- Outboard half of a drone arm's folding joint; it carries the arm's outer tube and swings 115° sideways to a stop.
- Datum: x outward on the tube's axis, z up. Hinge pin, 8 mm, at (0, 24); lock plunger at (0, −24).
- Fork: it butts at x −6 between ears 32 apart. Its hinge slot takes 18 mm, including two 1 mm friction washers, and has its floor at x −12. Under its lock ear there is room below z −6.7.
- Plunger: 10 mm, tapering by 15° a side from z −6.2 to an 8 mm tip that ends at z −13.7. It lifts 7.2 mm from there against a spring, hangs 0.6 mm lower while the arm is folded, and must latch by itself. An M4 thumb screw from below then pulls it down with 280 N.
- Tube: 30 x 28, starts at x 12, with a 3.4 mm hole in its −y wall at x 36. Removable.
- A 12 mm lead conduit passes through; so must the leads' plug, 17.5 mm across corners, when the arm is fitted or removed.
- Thrust: 132 N, 320 mm out. Rain and spray; 300 a year.

Three jobs meet in one piece: hinge, latch and tube clamp. I mill it from 7075, as thrust bends it with 42 N m, and hard anodise it against wear.

The hinge lug is 16 mm thick, which leaves room for the washers. A heel on it lies flat on the floor of the fork's slot at 115°, so the stop needs no extra piece.

On the other side the latch runs under the fork. A 30° ramp on its nose starts below the plunger's tip, lifts it as the arm opens and lets it drop into a conical eye. The eye lies 0.15 mm outboard of the plunger, so the taper bears on one side only and draws the faces together. With friction counted as another 15°, 280 N / tan 30° × 48 mm gives 23 N m. The thumb screw stays captive in the eye's tapped floor.

The tube goes 36 mm deep into a slit sleeve with an M4 pinch screw, and an M3 screw keys it.

The model, in CadQuery:

```python
"""Fold tongue."""

import math
import cadquery as cq

CLEARANCE = {3: 3.4, 4: 4.5, 5: 5.5, 6: 6.6}
TUBE_D = 30
CLAMP_PLAY = 0.04
SIDE_FOLD = 115
FOLD_HALF, FOLD_D, FOLD_HEIGHT, FOLD_SEAT, FOLD_BORE, BELL_MOUTH = 48, 35, 34, 12, 24, 2
PINCH_X, PINCH_Z, PINCH_LENGTH, PINCH_WIDTH, PINCH_BOTTOM, SLIT, SLIT_END = 40, -22.6, 16, 15, -27, 3, 20
FOLD_KEY_X, KEY_RIB_Y, KEY_RIB = 36, 20, 7
FOLD_FACE = -6
EAR_Y = 24
EAR_R = 8
NOSE_WIDTH = 30.6
NOSE_END = 3
TONGUE_T = 16
TONGUE_FLOOR = -12
TONGUE_BACK = 16
LUG_FILLET = 5.5
HEEL = 4
FOLD_PIN_D = 8
RUNNING = 0.03
LATCH_TOP = -7
LATCH_NOSE = -20
LATCH_Y = 22
RAMP_TOP = -6.8
RAMP = 30
BUTTON_D = 10
TAPER_FLANK = 15
TAPER_TOP = -6.2
EYE_OFFSET, EYE_D, EYE_FLOOR = 0.15, 8.9, -14.5  # the eye lies outboard of the button, whose taper so bears on one side only


def slope(angle):
    return math.tan(math.radians(angle))


def polar(radius, angle):
    return radius * math.cos(math.radians(angle)), radius * math.sin(math.radians(angle))


def tangent(radius, x, y):
    """Where a line from (x, y) touches a circle round the origin, counter-clockwise of that point."""
    return polar(radius, math.degrees(math.atan2(y, x) + math.acos(radius / math.hypot(x, y))))


def sleeve_section(corner=LUG_FILLET):
    """The fold's tube clamp, with a rib for its key screw and a lug for its pinch screw."""
    flank = tangent(FOLD_D / 2, -KEY_RIB_Y, -KEY_RIB / 2)
    rib = [(flank[0], -flank[1]), (-KEY_RIB_Y, KEY_RIB / 2), (-KEY_RIB_Y, -KEY_RIB / 2), flank]
    lug_roots = cq.selectors.BoxSelector(
        (-PINCH_WIDTH / 2 - 0.1, -FOLD_HEIGHT / 2, -1), (PINCH_WIDTH / 2 + 0.1, -FOLD_HEIGHT / 2 + 2, 1)
    )
    return (
        cq.Sketch()
        .circle(FOLD_D / 2)
        .rect(2 * FOLD_D, FOLD_HEIGHT, mode="i")
        .polygon(rib + rib[:1])
        .push([(0, PINCH_BOTTOM / 2)])
        .rect(PINCH_WIDTH, -PINCH_BOTTOM)
        .reset()
        .clean()
        .vertices(lug_roots)
        .fillet(corner)
    )


def fold_sleeve(root):
    """The slit clamp from its mouth at FOLD_HALF to its root. The pinch screw grips the tube; the key screw stands in a hole in its wall."""
    sleeve = cq.Workplane("YZ", origin=(root, 0, 0)).placeSketch(sleeve_section()).extrude(FOLD_HALF - root)
    sleeve = sleeve.cut(
        cq.Workplane("XY", origin=((FOLD_HALF - PINCH_LENGTH) / 2, 0, -FOLD_HEIGHT / 2))
        .rect(FOLD_HALF - PINCH_LENGTH, FOLD_D)
        .extrude(-FOLD_D)
    )
    sleeve = sleeve.cut(
        cq.Workplane("XY", origin=(FOLD_HALF, 0, 0)).slot2D(2 * (FOLD_HALF - SLIT_END), SLIT).extrude(PINCH_BOTTOM)
    )
    for x, z, side, d in ((PINCH_X, PINCH_Z, -1, CLEARANCE[4]), (PINCH_X, PINCH_Z, 1, 4), (FOLD_KEY_X, 0, -1, 3)):
        sleeve = sleeve.cut(cq.Workplane("XZ", origin=(x, 0, z)).circle(d / 2).extrude(-side * FOLD_D))
    return sleeve


def socket(mouth, seat):
    """The tube's seat with its lead-in, and the way for the conduit behind it, rounded where that bends."""
    r, bore = (TUBE_D + CLAMP_PLAY) / 2, FOLD_BORE / 2
    centre = (FOLD_FACE + BELL_MOUTH, bore + BELL_MOUTH)
    dx, dy = polar(BELL_MOUTH, 225)
    return (
        cq.Workplane("XY")
        .polyline([(mouth, 0), (mouth, r + 0.5), (mouth - 0.5, r), (seat, r), (seat, bore), (centre[0], bore)])
        .threePointArc((centre[0] + dx, centre[1] + dy), (FOLD_FACE, centre[1]))
        .lineTo(FOLD_FACE, 0)
        .close()
        .revolve(360, (0, 0, 0), (1, 0, 0))
    )


def heel(angle):
    """The flank and heel of a hinge lug. The heel lies flat on the floor of the fork's slot when the arm is folded by this angle."""
    folded = [tangent(EAR_R, TONGUE_FLOOR, EAR_R - HEEL), (TONGUE_FLOOR, EAR_R - HEEL), (TONGUE_FLOOR, EAR_R)]
    c, s = polar(1, -angle)
    return [(x * c - y * s, EAR_Y + x * s + y * c) for x, y in folded]


def hinge_outline(angle):
    points = [(FOLD_FACE, 0), (TONGUE_BACK, 0), (TONGUE_BACK, EAR_Y - 2), *heel(angle)[::-1], (FOLD_FACE, EAR_Y)]
    return (
        cq.Sketch()
        .polygon(points + points[:1])
        .push([(0, EAR_Y)])
        .circle(EAR_R)
        .reset()
        .clean()
        .vertices(cq.selectors.NearestToPointSelector((FOLD_FACE, EAR_Y - EAR_R, 0)))
        .fillet(LUG_FILLET)
    )


LATCH_BACK = [(TONGUE_BACK - EAR_R, -EAR_Y - EAR_R), (TONGUE_BACK, -EAR_Y)]


def latch_outline():
    side = -EAR_Y - EAR_R
    points = [
        (FOLD_FACE, 0),
        (FOLD_FACE, -LATCH_Y),
        (LATCH_NOSE, -LATCH_Y),
        (LATCH_NOSE, side + 2),
        (LATCH_NOSE + 2, side),
        *LATCH_BACK,
        (TONGUE_BACK, 0),
    ]
    return (
        cq.Sketch()
        .polygon(points + points[:1])
        .vertices(cq.selectors.NearestToPointSelector((FOLD_FACE, -LATCH_Y, 0)))
        .fillet(LUG_FILLET)
    )


def nose_outline():
    """The tongue's middle from above: its nose passes between the fork's ears."""
    half = [(FOLD_FACE, NOSE_WIDTH / 2), (NOSE_END, NOSE_WIDTH / 2), (TONGUE_BACK, KEY_RIB_Y)]
    return [(x, -y) for x, y in half] + half[::-1]


BUTTON_R = (BUTTON_D - RUNNING) / 2


def taper_r(z):
    return BUTTON_R + (z - TAPER_TOP) * slope(TAPER_FLANK)


EYE_R = taper_r(LATCH_TOP) + EYE_OFFSET
EYE_DEPTH = (EYE_R - EYE_D / 2) / slope(TAPER_FLANK)
angle = SIDE_FOLD

ramp = RAMP_TOP - LATCH_NOSE
tongue = (
    cq.Workplane("XY", origin=(0, 0, LATCH_TOP))
    .placeSketch(latch_outline())
    .extrude(-(FOLD_HEIGHT / 2 + LATCH_TOP))
)
tongue = tongue.cut(
    cq.Workplane("XZ")
    .polyline([(RAMP_TOP, LATCH_TOP), (LATCH_NOSE, LATCH_TOP), (LATCH_NOSE, LATCH_TOP - ramp * slope(RAMP))])
    .close()
    .extrude(FOLD_D, both=True)
)
tongue = tongue.union(cq.Workplane("XY").polyline(nose_outline()).close().extrude(FOLD_HEIGHT / 2, both=True))
tongue = tongue.union(
    cq.Workplane("XY", origin=(0, 0, -TONGUE_T / 2)).placeSketch(hinge_outline(angle)).extrude(TONGUE_T)
)
tongue = tongue.union(fold_sleeve(TONGUE_BACK))
tongue = tongue.cut(socket(FOLD_HALF, FOLD_SEAT))
tongue = tongue.cut(
    cq.Workplane("XY", origin=(0, EAR_Y, TONGUE_T / 2)).circle((FOLD_PIN_D + RUNNING) / 2).extrude(-TONGUE_T)
)

eye = (EYE_OFFSET, -EAR_Y, LATCH_TOP)
tongue = tongue.cut(
    cq.Workplane(obj=cq.Solid.makeCone(EYE_R, EYE_D / 2, EYE_DEPTH, cq.Vector(*eye), cq.Vector(0, 0, -1)))
)
tongue = tongue.cut(cq.Workplane("XY", origin=eye).circle(EYE_D / 2).extrude(EYE_FLOOR - LATCH_TOP))
tongue = tongue.cut(cq.Workplane("XY", origin=(0, -EAR_Y, EYE_FLOOR)).circle(4 / 2).extrude(-FOLD_HEIGHT))

result = tongue
```
